Inside the lower part of a microphone head, one carrier holds the electrical parts so that they can be wired on the bench, 3,000 a year. From the head's axis (x across seen from below, y to the rear) it screws under three M3 posts at (±18, -10.5) and (18, 9); the slide switch faces forward 12 mm below the posts, with M3 screws 28.6 mm apart and a 10 x 6.5 mm slider that travels 6 mm, stands 10.7 mm off its mounting face and must pass a wall from y -22.5 to -27.5. It also carries a 45 g transformer, 18 mm square, with M3 threads 10 mm apart, a tag strip, whose middle tag earths the metal head through the carrier, and a clip that must take a 40 N tug on the cable. It enters from below between columns 6 mm thick at (±27, ±14), with the rear wall at y 22.5.

The slider decides the shape, because it has to enter its window from inside. With the switch's face at y -19.1, the slider reaches y -29.8, 2.3 mm out of the wall. To get in, the carrier must start at least 7.3 mm further back. So its floor ends at y 13: shifted 8 mm, it still clears the rear wall by 1.5 mm.

It is an L of DC01 steel, 1.5 mm thick, laser cut, bent once and painted. It is 45 mm wide, to pass between the columns. The front flange is 20 mm high and has a 19 x 8.5 mm opening, which gives the moving slider 1.5 mm at each end.

The posts' and transformer's screws pass through 3.4 mm holes. Switch, tag strip and cable clip get 4.2 mm holes for pressed-in M3 nuts, since the sheet is too thin to tap well. The clip's hole is near the rear, where the cable comes in.

The paint fails the earth: it lies under the tag strip's foot and under the heads of the posts' screws, so the head's metal has no sure path to the middle tag and may hum. Before the carrier is made, its finish must change from paint to zinc plating, 5 µm thick.

The model, in FreeCAD:

```python
"""Chassis, upside down: x and y are the head's, seen from below, and z points down from the posts' ends.

CHASSIS_Z and SWITCH_Z are heights in the head, counted upward.
"""

import FreeCAD as App
import Part
from FreeCAD import Vector

CLEAR = {2: 2.4, 3: 3.4, 4: 4.5}
CLINCH_HOLE = {3: 4.2, 4: 5.4}
SWITCH_Z = -22.5
WINDOW = (19, 10)
CHASSIS_W, CHASSIS_T, CHASSIS_Z, CHASSIS_REAR, FLANGE_Y, FLANGE_H = 45, 1.5, -10.5, 13, -20.6, 20
CHASSIS_SCREWS = [(-18, -10.5), (18, -10.5), (18, 9)]
SWITCH_SCREW_X = 14.3
CAN_AT = (-13.5, 3.5)
CAN_SCREW_Y = 5
TAGS_AT = (10.5, 1)
CLIP_AT = (7, 8)
SLIDER = (10, 6.5, 10.7)
SWITCH_Y = FLANGE_Y + CHASSIS_T
SWITCH_DROP = CHASSIS_Z - SWITCH_Z
SIDES = (-1, 1)
CAN_SCREWS = [(CAN_AT[0], CAN_AT[1] + s * CAN_SCREW_Y) for s in SIDES]

X, Y, Z = Vector(1, 0, 0), Vector(0, 1, 0), Vector(0, 0, 1)


def edges_along(shape, axis):
    """The edges of a box that run parallel to the axis."""
    return [e for e in shape.Edges if e.tangentAt(e.FirstParameter).cross(axis).Length < 1e-6]


def chassis_floor():
    """The flat of the chassis, from its bend to the rear."""
    front = FLANGE_Y + 2 * CHASSIS_T
    plate = Part.makeBox(
        CHASSIS_W, CHASSIS_REAR - front, CHASSIS_T, Vector(-CHASSIS_W / 2, front, 0)
    )
    corners = [e for e in edges_along(plate, Z) if e.CenterOfMass.y > 0]
    plate = plate.makeFillet(2, corners)
    holes = [
        Part.makeCylinder(CLEAR[3] / 2, CHASSIS_T, Vector(x, y, 0))
        for x, y in CHASSIS_SCREWS + CAN_SCREWS
    ]
    holes += [
        Part.makeCylinder(CLINCH_HOLE[3] / 2, CHASSIS_T, Vector(x, y, 0))
        for x, y in [TAGS_AT, CLIP_AT]
    ]
    return plate.cut(holes)


def chassis_flange():
    """The upright part of the chassis, in its place; its opening and nut holes are set out from the switch's middle."""
    plate = Part.makeBox(
        CHASSIS_W,
        CHASSIS_T,
        FLANGE_H - 2 * CHASSIS_T,
        Vector(-CHASSIS_W / 2, FLANGE_Y, 2 * CHASSIS_T),
    )
    corners = [e for e in edges_along(plate, Y) if e.CenterOfMass.z > SWITCH_DROP]
    plate = plate.makeFillet(2, corners)

    window_h = SLIDER[1] + 2
    window = Part.makeBox(
        WINDOW[0],
        CHASSIS_T,
        window_h,
        Vector(-WINDOW[0] / 2, FLANGE_Y, SWITCH_DROP - window_h / 2),
    )
    window = window.makeFillet(1, edges_along(window, Y))

    holes = [
        Part.makeCylinder(
            CLINCH_HOLE[3] / 2, CHASSIS_T, Vector(s * SWITCH_SCREW_X, FLANGE_Y, SWITCH_DROP), Y
        )
        for s in SIDES
    ]
    return plate.cut([window] + holes)


bend_start = Vector(-CHASSIS_W / 2, FLANGE_Y + 2 * CHASSIS_T, 2 * CHASSIS_T)
tube = Part.makeCylinder(2 * CHASSIS_T, CHASSIS_W, bend_start, X).cut(
    Part.makeCylinder(CHASSIS_T, CHASSIS_W, bend_start, X)
)
bend = tube.common(
    Part.makeBox(CHASSIS_W, 2 * CHASSIS_T, 2 * CHASSIS_T, Vector(-CHASSIS_W / 2, FLANGE_Y, 0))
)

result = chassis_floor().fuse([bend, chassis_flange()]).removeSplitter()
Part.show(result)
```
